The nose camera of a toy quadcopter needs a holder that closes the hole round its lens and keeps the picture's horizon within 3°; 200,000 a year. Take the line of sight as axis and the nose's outer face as zero, in mm: the nose wall is 1.1 thick, with a round hole of 7.4 at its inner face that opens to 8.4 outside, and the holder enters from inside, where there is a radius of 4.7 below the axis, 6.6 of free height above it, and two upright ribs stand 9.29 apart level with the axis, widening to 9.38 above it. The camera is a 6 × 6 × 3 block with its front at 2.1 behind zero and a round barrel, 5 across, that reaches to 0.5 behind zero; its view must stay clear.

A round lens in a round hole can turn, so the flats have to set the horizon. Behind the wall I give the piece a 9.2 mm flange, 1 mm thick, whose upper part has straight sides. Between the ribs it can turn about 1.6°, counting the neck's play in the hole. Two jaws, 4 mm wide and 6.06 mm apart, hold the camera's square block and add about 0.9°. Together that is 2.5° at nominal sizes, which leaves little of the 3° for moulding tolerance; glue then fixes it.

The flange bears on the inside of the wall, so the holder can't be pushed out through the nose. Its 7.34 mm neck fits the hole at the wall's inner face, and a 5.06 mm bore centres the barrel. The mouth widens toward the front, to keep the rim out of the view.

I use ABS, moulded in black so that little light reflects into the lens. The mould's cavity forms the face and a pin on its core forms the bore, without slides.

The model, in CadQuery:

```python
"""Lens bezel. z is the line of sight, 0 the nose's outer face, and y points up."""

import cadquery as cq

WALL = 1
LEAD_IN = 0.3
BEZEL_D = 7.4
BEZEL_CONE_D = 6.2
CHIN_WALL = 1.1
BEZEL_FLANGE_D = 9.2
BEZEL_TOP = 4.2
JAW_W, JAW_L = 4, 1.5  # two jaws on the bezel hold the camera's square body upright
LENS_D = 5
LENS_SET_BACK = 0.5
CAMERA_W = 6

r, bore, back = BEZEL_D / 2 - 0.03, LENS_D / 2 + 0.03, -CHIN_WALL - WALL

bezel = (
    cq.Workplane("XZ")
    .polyline([
        (bore, back),
        (BEZEL_FLANGE_D / 2, back),
        (BEZEL_FLANGE_D / 2, -CHIN_WALL),
        (r, -CHIN_WALL),
        (r, -0.2),
        (r - 0.2, 0),
        (BEZEL_CONE_D / 2, 0),
        (BEZEL_CONE_D / 2 - 0.2, -LENS_SET_BACK / 2),
        (bore, -LENS_SET_BACK),
    ])
    .close()
    .revolve(360, (0, 0), (0, 1))
)

top = (
    cq.Workplane("XY", origin=(0, 0, back))
    .rect(BEZEL_FLANGE_D, BEZEL_TOP, centered=(True, False))
    .extrude(WALL)
    .moveTo(0, 0)
    .circle(r)
    .cutBlind(WALL)
)

jaw = (
    cq.Workplane("XZ", origin=(CAMERA_W / 2 + 0.03, 0, 0))
    .polyline([
        (0, back),
        (0, back - JAW_L + LEAD_IN),
        (LEAD_IN, back - JAW_L),
        (WALL, back - JAW_L),
        (WALL, back),
    ])
    .close()
    .extrude(JAW_W / 2, both=True)
)

result = bezel.union(top).union(jaw).union(jaw.mirror("YZ", (0, 0, 0)))
```
